A camera mast has to stand 158 mm above a robot's deck plate on a hollow base, through which its cable rises from a window in that plate; from the mast's axis the window reaches 18 mm back, 30 mm forward and 44 mm to each side, the plate ends 31 mm back, and a battery cover begins 44 mm forward. The base carries 100 N m from the mast in any direction and, on its rear face 108 mm up, a bracket with a 6 kg radio centred 200 mm behind. In its left and right sides, 120 mm up and 10 mm forward, sit a 22 mm stop button and a jam-nut socket with a 25 mm thread, each made for a 3 mm panel; it stands in the rain, and 40 are made yearly.

A length of rectangular tube does nearly everything here. I saw it from a 120 x 70 mm 6061 section with 10 mm walls. It stands from 29 mm behind the axis to 41 mm ahead, inside the room between plate edge and battery cover, and its 100 x 50 mm hollow surrounds the cable window.

Strength doesn't set the wall: 100 N m about the weak axis gives under 2 MPa. The screws do. Four M5 threads go into each end face and need metal on both sides; 10 mm leaves 2.5 mm. The same wall takes three M6 threads for the radio's bracket.

Button and socket want a thin panel, so a 41 mm spot face on each side leaves 3 mm there. Both then sit partly sunk and are less exposed to knocks. The button has a round 22.3 mm hole. The socket's has a flat, so that it can't turn when its plug is tightened.

The part in CadQuery (millimetres):

```python
"""Mast base. x runs forward from the mast's axis, y to the robot's left; z is the height above the floor, and the deck plate's top lies at 344."""

import math
import cadquery as cq

THREADS = {5: 0.8, 6: 1}  # pitches
DECK_TOP = 335
GASKET_T = 1
HATCH_T = 8
HATCH_TOP = DECK_TOP + GASKET_T + HATCH_T
MAST_BASE_X, MAST_BASE_HALF, MAST_BASE_WALL, MAST_BASE_TOP, MAST_FOOT_TOP = (-29, 41), 60, 10, 502, 518
RADIO_ARM_Z = (466, 486)
PANEL_HOLE = 22.3
MAST_PORT = (10, 464)
SHELL_13 = (25.7, 24.3)  # hole, flat: D-shaped cut-outs for jam-nut sockets, MIL-DTL-38999 series III
PANEL_T = 3
SPOT_FACE_D = 41
MAST_PANEL_Y = MAST_BASE_HALF - MAST_BASE_WALL + PANEL_T


def both(size, middle=0):
    return middle - size, middle + size


def tap(spots, level, way, d, length, grip):
    """Blind threads with the tap drill's run-out, from level upwards (way 1) or downwards (way -1)."""
    pitch = THREADS[d]
    depth = math.ceil(length - grip + 1.5 * pitch)
    plane = cq.Workplane("XY", origin=(0, 0, level)).pushPoints(spots)
    thread = plane.circle(d / 2).extrude(way * depth)
    drill = plane.circle(round(d - pitch, 1) / 2).extrude(way * (depth + 2 * pitch))
    return thread.union(drill)


def d_shape(plane, d, across):
    """A circle with one flat."""
    flat = across - d / 2
    half = math.sqrt((d / 2) ** 2 - flat**2)
    return plane.moveTo(-half, flat).threePointArc((0, -d / 2), (half, flat)).close()


MAST_BASE_SPOTS = [(x, y) for x in (-17, 29) for y in both(MAST_BASE_HALF - MAST_BASE_WALL / 2)]

back, front = MAST_BASE_X
width = front - back
base = (
    cq.Workplane("XY", origin=((back + front) / 2, 0, HATCH_TOP))
    .rect(width, 2 * MAST_BASE_HALF)
    .rect(width - 2 * MAST_BASE_WALL, 2 * (MAST_BASE_HALF - MAST_BASE_WALL))
    .extrude(MAST_BASE_TOP - HATCH_TOP)
)

# Ports: a round panel hole on the left, a D-shaped one on the right
port = cq.Workplane("XZ", origin=(MAST_PORT[0], 0, MAST_PORT[1]))
base = base.cut(port.circle(PANEL_HOLE / 2).extrude(-MAST_BASE_HALF))
base = base.cut(d_shape(port, *SHELL_13).extrude(MAST_BASE_HALF))
for way in both(1):
    base = base.cut(
        port.workplane(offset=way * MAST_PANEL_Y)
        .circle(SPOT_FACE_D / 2)
        .extrude(way * (MAST_BASE_HALF - MAST_PANEL_Y))
    )

# Threads for the hatch, the mast's foot and the radio arm
base = base.cut(tap(MAST_BASE_SPOTS, HATCH_TOP, 1, 5, 20, HATCH_T))
base = base.cut(tap(MAST_BASE_SPOTS, MAST_BASE_TOP, -1, 5, 30, MAST_FOOT_TOP - MAST_BASE_TOP))
base = base.cut(
    cq.Workplane("YZ", origin=(back, 0, RADIO_ARM_Z[0] - 14))
    .pushPoints([(-36, 0), (0, 0), (36, 0)])
    .circle(6 / 2)
    .extrude(MAST_BASE_WALL)
)

result = base
```
